- Job: holds the inner of two bearings of a robot's shoulder shaft, and one end of the neck's bridge.
- Datum: the shaft's axis; y to the rear, z up.
- Bearing: 70 x 90 x 10 mm, fitted from inboard; its inner ring turns.
- Outboard: a second cheek, with its bearing's middle 24 mm from this one's. It has 6 mm dowels at z ±57, and 2.8 mm holes at 60 mm radius, 5° and 38° above level, front and rear.
- Inboard: motor housing walls at y ±54 to ±68, with 3.3 mm holes at y ±61, z −123, −87 and −25.
- Bridge, inboard: 3.9 mm holes at y ±24, z 57.
- Motor pulley at z −104: its 31 mm flange ends 3 mm from the cheek. The belt, 15 mm wide and hung on the shaft's hub, must slip over it while the cheek is loose.
- Deck at z −138.
- Load: 800 N on the bearing, upward.
- 20 a year, indoors.

A 16 mm plate takes the 10 mm bearing and leaves a 6 mm lip behind it. The lip's bore is 83 mm, so it touches the outer ring only. Over a seat 90 mm across and 10 mm deep, 800 N makes 0.9 MPa, which PETG bears easily.

The plate is filament-printed on its outboard face. The bearing seat then stands upright, prints round and needs no support.

Its outline is 136 mm wide, stands on the deck, and ends in a 68 mm radius about the shaft. That leaves 23 mm of plastic round the bearing, enough for the dowels and the screws to the second cheek and the bridge.

Only 3 mm separates the pulley's flange from the cheek, so the belt could not get past. A recess 44 mm across and 5 mm deep opens that to 8 mm. That is still too little for the 15 mm belt to go on flat with the cheek in place. So the belt is hung on the shaft's hub first, and slips over the flange as the loose cheek comes in, held 8 mm low and 4 mm to the rear; the cheek is then moved home. This must be done before the motor housing goes onto the deck, which would be in the way. A 32 mm hole runs through on the motor's axis. The dowels line up the two bearing seats, which the screws, in clearance holes, would not.

The model, in FreeCAD:

```python
"""Inner cheek, in the robot's frame: x points outboard from the robot's middle, y to the rear and z up from the floor. The shaft's axis lies at y = 0, z = 1217."""

import math
import FreeCAD as App
import Part
from FreeCAD import Vector

LEAD = 0.5  # lead-in of seats and shaft ends
PRESS = 0.06  # interference of pressed bearings, spigots and dowels, on the diameter or across the flats
DECK_Z = 1079
SHOULDER_Z = 1217
CHEEK_R, CHEEK_IN, CHEEK_SEAM, CHEEK_OUT, CHEEK_EYE = 68, 172, 188, 206, 32
CHEEK_DOWEL, CHEEK_DOWEL_L, CHEEK_DOWELS = 6, 20, [(0, SHOULDER_Z + z) for z in (-57, 57)]  # hold the two bearing seats in line
BELT_ROOM, BELT_ROOM_DEPTH = 44, 5  # in the inner cheek, to pass the belt over the pulley's end
PITCH_MOTOR_Z = SHOULDER_Z - 104
BRIDGE_LEG = 150
B6814 = (70, 90, 10)
X = Vector(1, 0, 0)


def polar(r, angle):
    return r * math.cos(math.radians(angle)), r * math.sin(math.radians(angle))


def bore(shape, start, end, d, spots):
    for y, z in spots:
        shape = shape.cut(Part.makeCylinder(d / 2, abs(end - start), Vector(min(start, end), y, z), X))
    return shape


def seat(shape, mouth, floor, d, at):
    """A bore with a lead-in at its mouth."""
    shape = bore(shape, mouth, floor, d, [at])
    return shape.cut(Part.makeCone(d / 2 + LEAD, d / 2, LEAD, Vector(mouth, *at), X))


def lip(bearing):
    """Bore of a lip that bears on the outer ring alone."""
    return bearing[1] - round(0.35 * (bearing[1] - bearing[0]))


SCREW_SIZES = {  # thread, clearance hole, pilot hole, head, head's height
    "3.5": (3.5, 3.9, 2.8, 6.6, 2.9), "4.2": (4.2, 4.6, 3.3, 8, 3.5)}


class Screws:
    """A set of like pan-head screws: their heads bear at `head` on the x axis, and their shanks point along it (way 1) or against it (-1)."""

    def __init__(self, size, length, head, way, spots):
        self.length, self.head, self.way, self.spots = length, head, way, spots
        _, self.clearance, self.pilot, self.head_d, _ = SCREW_SIZES[size]

    def holes(self, shape, sunk=0):
        """Clearance holes, counterbored so far behind the heads."""
        shape = bore(shape, self.head, self.head + self.way * self.length, self.clearance, self.spots)
        if sunk:
            shape = bore(shape, self.head, self.head - self.way * sunk, self.head_d + 0.8, self.spots)
        return shape

    def pilots(self, shape, more=1.5):
        return bore(shape, self.head, self.head + self.way * (self.length + more), self.pilot, self.spots)


CHEEK_LOW_SCREWS = Screws("4.2", 45, CHEEK_OUT - 6, -1, [(y, z) for y in (-61, 61) for z in (1094, 1130, 1192)])
CHEEK_TOP_SCREWS = Screws("3.5", 25, CHEEK_IN + 3, 1, [(y, SHOULDER_Z + z) for y, z in (polar(60, a) for a in (5, 38, 142, 175))])
BRIDGE_SCREWS = Screws("3.5", 32, BRIDGE_LEG + 4, 1, [(y, 1274) for y in (-24, 24)])
PITCH_AXIS, PITCH_MOTOR = (0, SHOULDER_Z), (0, PITCH_MOTOR_Z)


def cheek_slab(start, end):
    a, b = Vector(start, -CHEEK_R, DECK_Z), Vector(start, CHEEK_R, DECK_Z)
    c, d = Vector(start, CHEEK_R, SHOULDER_Z), Vector(start, -CHEEK_R, SHOULDER_Z)
    top = Vector(start, 0, SHOULDER_Z + CHEEK_R)
    outline = Part.Wire([
        Part.LineSegment(a, b).toShape(),
        Part.LineSegment(b, c).toShape(),
        Part.Arc(c, top, d).toShape(),
        Part.LineSegment(d, a).toShape(),
    ])
    slab = Part.Face(outline).extrude(X * (end - start))
    slab = bore(slab, start, end, lip(B6814), [PITCH_AXIS])
    slab = bore(slab, start, end, CHEEK_EYE, [PITCH_MOTOR])
    slab = bore(slab, CHEEK_SEAM - CHEEK_DOWEL_L / 2, CHEEK_SEAM + CHEEK_DOWEL_L / 2 + 1, CHEEK_DOWEL - PRESS, CHEEK_DOWELS)
    return CHEEK_LOW_SCREWS.holes(slab)


cheek = cheek_slab(CHEEK_IN, CHEEK_SEAM)
cheek = seat(cheek, CHEEK_IN, CHEEK_IN + B6814[2], B6814[1] - PRESS, PITCH_AXIS)
cheek = seat(cheek, CHEEK_IN, CHEEK_IN + BELT_ROOM_DEPTH, BELT_ROOM, PITCH_MOTOR)
cheek = CHEEK_TOP_SCREWS.holes(cheek, 3)
cheek = BRIDGE_SCREWS.pilots(cheek, 2)

result = cheek.removeSplitter()
Part.show(result)
```
